- Lower of two plates, 30 mm apart, that join arms, legs and fuel cell of a 20 kg hexacopter. Outdoors; 2 a year.
- Datum: centre, x along an arm, mm.
- Arms, every 60°: tenon 42×9 crosswise at (256,0); M4 at (236,±17), (246,±17); M3 at (111,17), (119,−17); screw heads 5.5 across, driven from below, at (118,17), (112,−17).
- Legs: M4 at x ±182.7 and ±200.7, y ±33 and ±75.
- Spacers: M3 at (±40,±245).
- Fuel cell hangers, below: M4 at (±142,±90). Its stacks, under (0,±130), draw air from above.
- Circuit board, above: M3 at radius 49, at 15°, 135°, 255°.
- Fuse holders, below: M3 at (±113,133.5), (±149,133.5).
- Grommets: 40 at the centre; 8 at (−74,42), (80,−64).
- Passing down: battery leads at (±188,118); 7 mm aerials at (−188,160), (188,−160).
- Tied below: leads at (±63,140), (57,−240); hose at (85,−240).
- A gust brings 1.6 kN along an arm.

The gust pulls in the plate's own plane, so a thin flat sheet does the job: 6061-T6, 1.5 mm, cut by laser. At 540 mm across, nearly 9 mm of metal stay outside each tenon slot.

Two vents between radius 116 and 232 open the plate over the stacks. Only the sectors round the y axis are cut, because legs and hangers stand on the others. Their straight edges stay 30 mm from the arms' centre lines, and their corners are rounded to 14 mm.

A slot of 56 × 30 under each arm saves weight. Of a strip 60 mm wide along the arm it leaves 30 mm: 1,600 / (30 × 1.5) = 36 MPa, even if that strip took the whole pull alone.

Board, fuse holders and hangers screw into press nuts, since 1.5 mm is too thin for a good thread. Their holes are drilled and reamed after the laser. Holes of 6 mm let a key and the clamp screws' heads through from below. The battery leads get slots of 40 × 24, well clear of the cut edge.

The model, in FreeCAD:

```python
"""Lower deck."""

import math
import FreeCAD as App
import Part
from FreeCAD import Vector

M3_CLEAR = 3.4
M4_CLEAR = 4.5
M3_PRESS_NUT, M4_PRESS_NUT = 4.2, 5.4  # shanks of self-clinching nuts
ROTORS = 6
ARM_Z = 529
DECK_D, DECK_T, DECK_GAP = 540, 1.5, 30  # as stiff in its plane as 2 mm of carbon laminate, which the shop can't cut
LOWER_TOP = ARM_Z - DECK_GAP / 2
LOWER_Z = LOWER_TOP - DECK_T
CLAMP_SCREWS = 34
CLAMP_SCREW_X, PLATE_SCREW_X = 3, 4  # crosswise, so that a clamp fits either way round
CLAMP_BORE_D = 6
INNER_CLAMP_R = 115  # it leaves room to pull the arm's plug
RIM_CLAMP_R = 256
ROOT_BOLT_X = (-10, -20)
VENT_R, VENT_CORNER, SPOKE_W = (116, 232), 14, 60  # air for the fuel cell's stacks, between two arms
RELIEF_R, RELIEF = 190, (56, 30)  # a slot under each arm lightens the lower deck
TENON_L, TENON_W, TENON_PLAY = 42, 9, 0.4
STANDOFF_GRID = (80, 490)
LEAD_GROMMET, BUS_GROMMET = (8, 5, 12, 1.8, 1.5), (40, 32, 48, 2.2, 2)  # hole, bore, flange, lip, groove
LEAD_HOLES = [(-74, 42), (80, -64)]
SKID_X = 325
CAP_D = 30
SKID_Z = CAP_D / 2
STRUT_Y = 54
SPLAY = 15
STRUT_RUN = (LOWER_Z - SKID_Z) / math.cos(math.radians(SPLAY))
SOCKET_X = SKID_X - STRUT_RUN * math.sin(math.radians(SPLAY))
SOCKET_SCREWS = (18, 42)
SENSOR_PORT_X = 57
GAS_PORT_X = 85
MOUNT_Y = 90
HANGER_SCREW_X = 142
HOSE_TIE_Y = -240
BATTERY_X = 188
AS150_Y = 118
DROP, LINK_Y, LINK_TIE_X = (40, 24), 140, 63  # the battery's leads pass the lower deck, and one lead links the two packs
FUSE_X = 131
FUSE_W = 22
FUSE_LUG = 9
FUSE_SCREWS = 36
TIE_W = 2.5
TIE_SPAN = 6.4
BUS_SIDES = 12
BUS_SCREW_R = 49
RADIO_AT = (-188, 160)
RECEIVER_AT = (188, -160)
AERIAL_HOLE = 9


def polar(r, angle):
    return r * math.cos(math.radians(angle)), r * math.sin(math.radians(angle))


def grid(dx, dy, at=(0, 0)):
    return [(at[0] + sx * dx / 2, at[1] + sy * dy / 2) for sx in (1, -1) for sy in (1, -1)]


def turned(points, angle):
    c, s = polar(1, angle)
    return [(x * c - y * s, x * s + y * c) for x, y in points]


ARM_ANGLES = [360 / ROTORS * k for k in range(ROTORS)]


def on_arms(points):
    return [p for angle in ARM_ANGLES for p in turned(points, angle)]


def clamp_holes(*radii):
    """The screws that close a clamp."""
    return [(r + side * CLAMP_SCREW_X, side * CLAMP_SCREWS / 2) for r in radii for side in (1, -1)]


def plate_holes(*radii):
    """The screws that hold a plate or deck on a clamp."""
    return [(r - side * PLATE_SCREW_X, side * CLAMP_SCREWS / 2) for r in radii for side in (1, -1)]


def tie_holes(*ties):
    reach = (TIE_SPAN + math.sqrt(M3_CLEAR ** 2 - TIE_W ** 2)) / 2
    return [(x + dx, y + dy) for x, y, heading in ties for dx, dy in turned([(0, reach), (0, -reach)], heading)]


STANDOFFS = grid(*STANDOFF_GRID)
SOCKET_HOLES = [p for at in grid(2 * SOCKET_X, 2 * STRUT_Y) for p in grid(*SOCKET_SCREWS, at)]
HANGER_HOLES = grid(2 * HANGER_SCREW_X, 2 * MOUNT_Y)
ROOT_BOLTS = [(x, side * CLAMP_SCREWS / 2) for x in ROOT_BOLT_X for side in (1, -1)]
ROOT_HOLES = on_arms([(RIM_CLAMP_R + x, y) for x, y in ROOT_BOLTS])
BUS_HOLES = [polar(BUS_SCREW_R, 180 / BUS_SIDES + 120 * k) for k in range(3)]
AS150_AT = [(side * BATTERY_X, AS150_Y) for side in (1, -1)]
FUSE_AT = [(side * FUSE_X, AS150_Y) for side in (1, -1)]
FUSE_LUGS = [(side * FUSE_SCREWS / 2, (FUSE_W + FUSE_LUG) / 2) for side in (1, -1)]
FUSE_HOLES = [(x + dx, y + dy) for x, y in FUSE_AT for dx, dy in FUSE_LUGS]
LINK_TIES = [(side * LINK_TIE_X, LINK_Y, 0) for side in (1, -1)]
HOSE_TIE, SENSOR_TIE = (GAS_PORT_X, HOSE_TIE_Y, 90), (SENSOR_PORT_X, HOSE_TIE_Y, 90)
LOWER_NUT_HOLES = BUS_HOLES + FUSE_HOLES
DECK_SCREW_HOLES = on_arms(plate_holes(INNER_CLAMP_R)) + STANDOFFS


def holes(points, d):
    return [Part.makeCylinder(d / 2, DECK_T, Vector(x, y, 0)) for x, y in points]


def slot(length, width, at, angle=0):
    r = width / 2
    h = length / 2 - r
    a, b, c, d = Vector(-h, -r, 0), Vector(h, -r, 0), Vector(h, r, 0), Vector(-h, r, 0)
    wire = Part.Wire([
        Part.LineSegment(a, b).toShape(),
        Part.Arc(b, Vector(h + r, 0, 0), c).toShape(),
        Part.LineSegment(c, d).toShape(),
        Part.Arc(d, Vector(-h - r, 0, 0), a).toShape(),
    ])
    solid = Part.Face(wire).extrude(Vector(0, 0, DECK_T))
    solid.Placement = App.Placement(Vector(*at, 0), App.Rotation(Vector(0, 0, 1), angle))
    return solid


def deck_outline():
    """What both decks have alike."""
    cuts = [slot(TENON_L + TENON_PLAY, TENON_W + TENON_PLAY, polar(RIM_CLAMP_R, angle), angle + 90)
            for angle in ARM_ANGLES]
    cuts += holes(DECK_SCREW_HOLES, M3_CLEAR)
    cuts += holes(SOCKET_HOLES + ROOT_HOLES, M4_CLEAR)
    return Part.makeCylinder(DECK_D / 2, DECK_T).cut(cuts)


def vents():
    ring = Part.makeCylinder(VENT_R[1], DECK_T).cut(Part.makeCylinder(VENT_R[0], DECK_T))
    # only the sectors on the y axis: the legs and the hangers stand on the others
    apex = Vector(0, SPOKE_W / 2 / math.sin(math.radians(180 / ROTORS)), 0)
    x, y = polar(DECK_D, 90 - 180 / ROTORS)
    wedge = Part.makePolygon([apex, apex + Vector(x, y, 0), apex + Vector(-x, y, 0), apex])
    sector = ring.common(Part.Face(wedge).extrude(Vector(0, 0, DECK_T))).Solids[0]
    corners = [e for e in sector.Edges if e.BoundBox.ZLength > DECK_T / 2]
    vent = sector.makeFillet(VENT_CORNER, corners)
    return [vent, vent.rotated(Vector(0, 0, 0), Vector(0, 0, 1), 180)]


cuts = holes([(0, 0)], BUS_GROMMET[0])
cuts += holes(LEAD_HOLES, LEAD_GROMMET[0])
cuts += vents()
cuts += [slot(*RELIEF, polar(RELIEF_R, angle), angle) for angle in ARM_ANGLES]
cuts += [slot(*DROP, at) for at in AS150_AT]
cuts += holes([RADIO_AT, RECEIVER_AT], AERIAL_HOLE)
cuts += holes(on_arms(clamp_holes(INNER_CLAMP_R)), CLAMP_BORE_D)  # the clamps' screws go in here
cuts += holes(tie_holes(*LINK_TIES, HOSE_TIE, SENSOR_TIE), M3_CLEAR)
cuts += holes(LOWER_NUT_HOLES, M3_PRESS_NUT)
cuts += holes(HANGER_HOLES, M4_PRESS_NUT)
deck = deck_outline().cut(cuts)

result = deck
Part.show(result)
```
